When a 20 kg walking robot falls on its side, the back of a knee drive hits the floor first, with about 72 J, and a circuit board lies close behind that cover. Design the sacrificial piece that goes between: it sits on the cover's flat back, 100 mm across, whose wall is solid from 41 mm radius outward and whose floor inside that is only 3.5 mm thick, with four M2.5 threads on a 73 mm circle, at 55° and 125° and opposite those. At the cable socket, 20° to one side on the left leg and to the other on the right, a pocket 24 mm wide leaves only 2 mm of floor from 32 mm outward, and 2.5 mm of wall. The cover's own four screws, in 6 mm counterbores on a 93 mm circle, must stay free. It must be changed from outside with a hex key, may stand out by 8 mm at most since it sets the robot's width, and 200 a year are needed, plus spares.

The piece should yield before the cover does, so it is a hollow dome with room to collapse. It is 7.9 mm high, nearly all that it may stand out, with a 2.3 mm crown, which leaves 5.6 mm of air. Flat ground can't use all of that: after 3.6 mm it meets the solid shoulder over the ring's inner edge, which is 4.3 mm high. At an estimated 18 kN the dome takes some 65 J at most by then. A dome 6.5 mm high would have only 2.7 mm of travel and take 49 J at the same force, 23 J less than the fall brings. Even 65 J is still a little less, by 7 J, and has still to be tested; the floor and other parts must take the rest.

It stands on a ring of 66 to 80 mm diameter. That puts the blow next to the cover's solid wall and keeps it off the middle of the thin floor. A window lies over about two thirds of the socket's pocket, and the ring bridges the rest.

I turn it from 6061, which dents and folds where a hard plastic might shatter, then tumble and anodise it. Two windows, 32 mm wide, are milled through opposite sides. The ring is 2.2 mm thick and takes four sunk M2.5 screws, reached through 6 mm holes in the dome.

CAD program (build123d, mm):

```python
"""Knee guard. A hollow dome, open front and rear, whose ring stands close by the wall of the knee drive's cover. A hard fall crushes it, and it is changed from outside. The cover's back is z = 0, and the dome stands out toward -z; x runs through the two windows."""

import math
from build123d import *

def sin(a):
    return math.sin(math.radians(a))


def cos(a):
    return math.cos(math.radians(a))


def polar(r, a, about=(0, 0)):
    return (about[0] + r * cos(a), about[1] + r * sin(a))


def circle(d, count, first=0):
    """Places on a bolt circle."""
    return [polar(d / 2, first + k * 360 / count) for k in range(count)]


def both(points):
    """The places, and their mirror images across x = 0."""
    return [(s * p[0], *p[1:]) for p in points for s in (1, -1)]


CLEAR = {2.5: 2.9, 3: 3.4, 4: 4.5, 5: 5.5, 6: 6.6}
SINK = {2.5: 5, 3: 6, 4: 7.5, 5: 9.5}  # counterbores
GUARD_H = 7.9  # 8 at most may stand out; flat ground crushes it by 3.6, down to the shoulder over the ring's inner edge
GUARD_D = 80
GUARD_TOP_D = 42
GUARD_RING, GUARD_CROWN, GUARD_WINDOW = (66, 2.2), 2.3, 32  # ring: bore and thickness
GUARD_HOLES = both(circle(73, 2, 55))  # M2.5 x 6 screws come 0.3 through the cover's floor, between the contacts of the board behind it


def outline(*discs):
    """A flat shape, counter-clockwise like a belt round discs (x, y, r); r < 0 is a hollow, and (x, y) a corner."""
    discs = [(*d, 0)[:3] for d in discs]
    runs = []
    for (x0, y0, r0), (x1, y1, r1) in zip(discs, discs[1:] + discs[:1]):
        way = math.degrees(math.atan2(y1 - y0, x1 - x0) - math.asin((r1 - r0) / math.hypot(x1 - x0, y1 - y0)))
        runs.append((polar(r0, way - 90, (x0, y0)), polar(r1, way - 90, (x1, y1)), way))
    with BuildSketch() as shape:
        with BuildLine():
            for (_, come, before), (start, end, way), (x, y, r) in zip(runs[-1:] + runs, runs, discs):
                turn = (way - before) % 360 if r > 0 else -((before - way) % 360)
                if math.dist(come, start) > 1e-6:
                    ThreePointArc(come, polar(r, before - 90 + turn / 2, (x, y)), start)
                Line(start, end)
        make_face()
    return shape.sketch


def rounded(*corners, r=0):
    """A polygon of corners (x, y) or (x, y, radius), counter-clockwise."""
    discs = []
    for before, p, after in zip(corners[-1:] + corners, corners, corners[1:] + corners[:1]):
        a, b = ((Vector(q[:2]) - Vector(p[:2])).normalized() for q in (before, after))
        radius = (*p, r)[2]
        centre = Vector(p[:2]) + (a + b).normalized() * (radius / sin(a.get_angle(b) / 2))
        discs.append((centre.X, centre.Y, math.copysign(radius, b.cross(a).Z)))
    return outline(*discs)


def chamfered(corners):
    """Corners (r, z) or (r, z, chamfer) as plain points."""
    points = []
    for before, p, after in zip(corners[-1:] + corners, corners, corners[1:] + corners[:1]):
        cut = [Vector(p[:2]) + (Vector(q[:2]) - Vector(p[:2])).normalized() * p[2] for q in (before, after)] if len(p) > 2 else [Vector(p)]
        points += [(v.X, v.Y) for v in cut]
    return points


def half_section(*corners):
    """The half section of a turned piece, to be revolved about z."""
    with BuildSketch(Plane.XZ) as section:
        Polygon(*chamfered(corners), align=None)
    return section.sketch


def slab(sketch, z0, z1, mode=Mode.ADD, on=Plane.XY):
    """Extrudes a sketch between two heights over a plane."""
    extrude(on.offset(z0) * sketch, z1 - z0, dir=on.z_dir, mode=mode)


def disc(d, at=(0, 0)):
    with BuildSketch() as shape:
        with Locations(at):
            Circle(d / 2)
    return shape.sketch


def oblong(x0, x1, y0, y1, r=0):
    return rounded((x0, y0), (x1, y0), (x1, y1), (x0, y1), r=r)


def mouths(points, z, up=1):
    """Places for holes that go down from height z, or up from it."""
    return [Location((*p, z), (0 if up > 0 else 180, 0, 0)) for p in points]


GUARD_SECTION = [(0, GUARD_CROWN - GUARD_H), (0, -GUARD_H), (GUARD_TOP_D / 2, -GUARD_H), (GUARD_D / 2, -GUARD_RING[1]), (GUARD_D / 2, 0), (GUARD_RING[0] / 2, 0), (GUARD_TOP_D / 2, GUARD_CROWN - GUARD_H)]


def is_corner(shape, vertex):
    ways = [e.tangent_at(end) for e in shape.edges() for end in (0, 1) if (e.position_at(end) - Vector(vertex)).length < 1e-4]
    return len(ways) == 2 and abs(ways[0].dot(ways[1])) < 0.999


def corners(size, about=(0, 0)):
    return [(about[0] + i * size[0] / 2, about[1] + k * size[1] / 2) for i in (-1, 1) for k in (-1, 1)]


with BuildPart() as guard:
    revolve(half_section(*GUARD_SECTION))
    for s in (1, -1):
        window = oblong(*sorted((s * (GUARD_TOP_D / 2 - 2), s * GUARD_D)), -GUARD_WINDOW / 2, GUARD_WINDOW / 2, 3.5)
        slab(window, -GUARD_H, -GUARD_RING[1], Mode.SUBTRACT)
        with BuildSketch() as opening:
            add(window & disc(GUARD_RING[0] + 1))
            fillet(opening.vertices().filter_by(lambda v: is_corner(opening.sketch, v)), 3.5)
        extrude(amount=-GUARD_RING[1], mode=Mode.SUBTRACT)
    with Locations(*mouths(GUARD_HOLES, -GUARD_H, -1)):
        Hole(SINK[3] / 2, GUARD_H - GUARD_RING[1])
    with Locations(*mouths(GUARD_HOLES, -GUARD_RING[1], -1)):
        CounterSinkHole(CLEAR[2.5] / 2, 1.12 * 2.5, GUARD_RING[1], 90)

result = guard.part
```
